This pin joins the lifting handle of a pool cleaner to a slot, 125 x 16 mm, in the shell's 4 mm wall: it slides 45 mm each way from the middle, and must also rock 13 degrees in plan when the two sides are set apart. Measured outward from the wall's outer face, the handle's boss turns on it from 2.7 to 18 mm in a bore of about 23.3 mm, and four lugs in a 31.6 mm recess beyond must stop the swing at 20 degrees each way. A lock's 11.1 mm stem runs through its middle, and the lock's collar rests on its inner end, 8 mm inside that face; each pin carries 100 N in pool water, and 24,000 are needed a year.

Flats, lugs and a through bore on one small part would take several set-ups to machine, so I mould it. Acetal slides well on the shell and in the handle, also when wet.

The shank is 23 mm across. Where it passes the slot it is flattened to about 15.7 mm, so it slides but cannot turn. Its shoulder is a ridge that falls away by 14 degrees on both sides and lets the pin rock by the 13 degrees asked. Behind the wall a 15 mm circlip holds it, in a groove 1.1 mm wide.

The handle's load acts 12.4 mm from the middle of the wall: 100 N x 12.4 mm = 1.24 N m, about 2 MPa in the flattened neck.

The head has four lugs out to 31 mm, each 25 degrees wide. With equal lugs in the boss, that leaves 20 degrees each way. The bore starts at 11.4 mm, and eight small holes core out the thick head.

The model, in build123d:

```python
"""Pivot pin. Slides in the shell's slot, with a circlip behind the wall, and rocks there on a ridged shoulder. The handle swings on its shank.
z = 0 is the pin's inner end, 8 mm inside the wall's outer face, and z points outward; the values named _Y are measured from the cleaner's middle."""

import math
from build123d import *

DRAFT = 0.6  # degrees
PLAY = 0.3  # between mouldings that move
CUT, KEEP = Mode.SUBTRACT, Mode.INTERSECT
PAD_Y = 198
SLOT_W = 16
LEAN = 20
PIN_D, PIN_BORE, PIN_HEAD_D, PIN_HEAD_Y, PIN_HEAD_T, STOPS = 23, 11.4, 31, 220.3, 4, 4
DIAGONAL = 14  # degrees that a pivot can rock in its slot, for the diagonal setting
LOCK_Y = 190
CIRCLIP_SHAFT, CIRCLIP_GROOVE, CIRCLIP_FROM, CIRCLIP_TO = 15, 14.3, 1.5, 2.6  # groove for DIN 471 - 15 x 1, from the pin's end


def slope(degrees):
    return math.tan(math.radians(degrees))


def polar(r, degrees, about=(0, 0)):
    return about[0] + r * math.cos(math.radians(degrees)), about[1] + r * math.sin(math.radians(degrees))


def pin(d, z0, z1, draft=DRAFT):
    """A round peg or core pin, d across at z0 and drafted toward z1."""
    plane, high = Plane((0, 0, z0), x_dir=(1, 0, 0), z_dir=(0, 0, z1 - z0)), abs(z1 - z0)
    return Solid.make_cone(d / 2, d / 2 - high * slope(draft), high, plane) if draft else Solid.make_cylinder(d / 2, high, plane)


def peg(d, z0, z1, draft=DRAFT, lead=0.4):
    """A peg with a lead-in at its tip, z1."""
    way, r = math.copysign(1, z1 - z0), d / 2 - abs(z1 - z0) * slope(draft)
    return turned((0, z0), (d / 2, z0), (r, z1 - way * lead), (r - lead, z1), (0, z1))


def tapered(x0, x1, y0, y1, z0, z1, r=0, draft=DRAFT):
    """A block with corner radius r, of this size at z0 and drafted toward z1."""
    less = abs(z1 - z0) * slope(draft)
    with BuildPart() as part:
        for z, e in ((z0, 0), (z1, less)):
            with BuildSketch(Plane(((x0 + x1) / 2, (y0 + y1) / 2, z))):
                size = abs(x1 - x0) - 2 * e, abs(y1 - y0) - 2 * e
                RectangleRounded(*size, r - e) if r else Rectangle(*size)
        loft(ruled=True)
    return part.part


def turned(*profile):
    """A body of revolution about z through these (radius, z)."""
    with BuildPart() as part:
        with BuildSketch(Plane.XZ):
            with BuildLine():
                Polyline(*profile, close=True)
            make_face()
        revolve(axis=Axis.Z)
    return part.part


def pin_shank(play):
    """The pivot pin's shank, from its head to the circlip."""
    return pin(PIN_D + play, PIN_HEAD_Y, LOCK_Y + CIRCLIP_TO)


def stop_lugs(outside, turn, z0, z1):
    """Sectors round the shank. Those of a pin's head and those in the handle's boss leave room for the swing between them."""
    half = 90 / STOPS - LEAN / 2 - 0.1
    with BuildPart() as lug:
        with BuildSketch(Plane.XY.offset(z0)):
            Circle(outside / 2)
            Polygon((0, 0), polar(outside, -half), polar(outside, half), align=None, mode=KEEP)
            Circle(PIN_D / 4, mode=CUT)
        extrude(amount=z1 - z0, taper=DRAFT)
    return [Rot(0, 0, turn + 360 * k / STOPS) * lug.part for k in range(STOPS)]


shoulder, head, half = PAD_Y + PLAY - LOCK_Y, PIN_HEAD_Y - LOCK_Y, SLOT_W / 2 - 0.08
with BuildPart() as waist:
    with BuildSketch(Plane.XZ):
        Polygon((0, shoulder), polar(PIN_D, 180 - DIAGONAL, (0, shoulder)), (-PIN_D, 0), (PIN_D, 0), polar(PIN_D, DIAGONAL, (0, shoulder)), align=None)
    extrude(amount=PIN_D, both=True)
    add(tapered(-PIN_D, PIN_D, -half, half, shoulder + 4, -1), mode=CUT)
with BuildPart() as pivot:
    add(Pos(0, 0, -LOCK_Y) * pin_shank(0))
    add(waist.part, mode=CUT)
    add([peg(CIRCLIP_SHAFT, CIRCLIP_FROM, 0, 0), pin(CIRCLIP_GROOVE, CIRCLIP_FROM, CIRCLIP_TO, 0)])
    add(stop_lugs(PIN_HEAD_D, 0, head, head - PIN_HEAD_T))
    add(pin(PIN_BORE, 0, head + 1, -DRAFT), mode=CUT)
    with PolarLocations((PIN_D + PIN_BORE) / 4 + 0.2, 2 * STOPS):  # the head is cored out
        add(pin(2.4, head, head - 7), mode=CUT)

result = pivot.part
```
